- Job: close a small opening in the lid of a drone's spray tank, and roof the air valve beside it, so that spray and dust can't fall in.
- Datum: the opening's centre on the lid's raised platform, z up. The platform is about 70 x 49 mm and 6 mm above the rest of the lid.
- The opening is 28 mm across and 8 mm deep, widening slightly to 28.1 mm, and free below.
- The valve lies in an 11 mm well at x 23.5. A groove 6 mm wide leads its air out along +x to the platform's edge and has to stay open.
- On the +y side, from y 25 to 42, the lid has a hollow 12 mm below the platform, where a finger can reach.
- It is pulled out by thumb and finger, often with gloves on, and pushed back without tools. It must be easy to see.
- The tank's pressure is 10 mbar at most.
- Sun and crop chemicals; 2,000 a year.

The pressure pushes on the plug with less than 1 N, so a soft push-in cap holds without thread or catch. TPU is elastic enough to be its own seal and spring, and red makes it easy to see. It is injection moulded, with two slides to free the plug behind its bead.

The plug is a hollow ring with a wall of about 2.3 mm, so it gives way as it goes in. It is 28.8 mm across at the top, 0.4 mm a side over the bore, which seals. A bead of 29.4 mm springs out just below the 8 mm bore and keeps the cap in.

The roof is 84 x 60 mm and 6 mm thick, with a shallow dish in its top. It covers the valve's well and passes the platform's edge, so the air groove opens beneath its overhang.

A tab 30 mm long and 3 thick reaches out over the finger hollow. The lip at its edge, 24 mm long, stands 15 mm above the tab and 12 mm above the roof, so that a gloved thumb and finger can pinch it. A lip turned 5 mm down fails with gloves: it ends 1 mm above the lid and shuts the hollow from outside, and from the tab's ends the way in is only about 16 mm wide and 12 high.

CAD program (FreeCAD, mm):

```python
"""Vent cap."""

import math
import FreeCAD as App
import Part
from FreeCAD import Vector

DRAFT = 1
VENT_D = 28
VENT_L = 8


def symmetric(half):
    return half + [(x, -y) for x, y in reversed(half) if y]


def outline(points, z, radius=0, inset=0):
    """Closed wire at height z, its corners rounded, then moved inward by the inset."""
    corners = [Vector(x, y, z) for x, y in points]
    arc_radius = max(radius - inset, 0)
    arcs = []
    for i, p in enumerate(corners):
        u = (corners[i - 1] - p).normalize()
        v = (corners[(i + 1) % len(corners)] - p).normalize()
        half = u.getAngle(v) / 2
        inward = (u + v).normalize()
        centre = p + inward * (max(radius, inset) / math.sin(half))
        first = (u * math.cos(half) - inward) * (arc_radius / math.sin(half))
        last = (v * math.cos(half) - inward) * (arc_radius / math.sin(half))
        arcs.append((centre + first, centre - inward * arc_radius, centre + last))
    if not arc_radius:
        sharp = [arc[1] for arc in arcs]
        return Part.makePolygon(sharp + sharp[:1])
    edges = []
    for i, (first, middle, last) in enumerate(arcs):
        edges.append(Part.Arc(first, middle, last).toShape())
        edges.append(Part.LineSegment(last, arcs[(i + 1) % len(arcs)][0]).toShape())
    return Part.Wire(edges)


def oblong(x0, x1, y0, y1):
    return [(x0, y0), (x1, y0), (x1, y1), (x0, y1)]


def draw(points, radius, start, end, draft=DRAFT):
    """Solid from height start to end, narrowing by the draft."""
    inset = abs(end - start) * math.tan(math.radians(draft))
    return Part.makeLoft([outline(points, start, radius), outline(points, end, radius, inset)], True, True)


def peg(d, start, end, draft):
    """Round boss, d across at start."""
    length = end - start
    far = d / 2 - length * math.tan(math.radians(draft))
    return Part.makeCone(d / 2, far, length, Vector(0, 0, start))


def turned(profile):
    """Revolves (radius, height) points about the Z axis."""
    points = [Vector(x, 0, z) for x, z in profile]
    face = Part.Face(Part.makePolygon(points + points[:1]))
    return face.revolve(Vector(0, 0, 0), Vector(0, 0, 1), 360)


VENT_PLAN = [(-42, 14), (-20, 30), (28, 27), (42, 12)]
VENT_TAB = (-26, 4, 26, 44)

cap = draw(symmetric(VENT_PLAN), 6, 0, 6, 12)
cap = cap.cut(draw(symmetric([(0.84 * x, 0.78 * y) for x, y in VENT_PLAN]), 4, 6, 3, 20))
cap = cap.fuse(draw(symmetric([(0.7 * x, 0.5 * y) for x, y in VENT_PLAN]), 3, 3, 4, 30))
cap = cap.fuse(peg(5, 4, 4.8, draft=30))
cap = cap.fuse(draw(oblong(*VENT_TAB), 3, 0, 3))  # thumb tab
cap = cap.fuse(draw(oblong(-23, 1, 41, 43.8), 0, 1, 18))  # upright lip, pinched by a gloved thumb and finger
r = VENT_D / 2  # a soft plug, squeezed in the bore, whose bead springs out below it
cap = cap.fuse(turned([(r - 1.9, 0), (r + 0.4, 0), (r + 0.3, -VENT_L), (r + 0.7, -VENT_L - 0.5), (r - 0.4, -VENT_L - 2.5), (r - 1.7, -VENT_L - 2.5)]))

result = cap.removeSplitter()
Part.show(result)
```
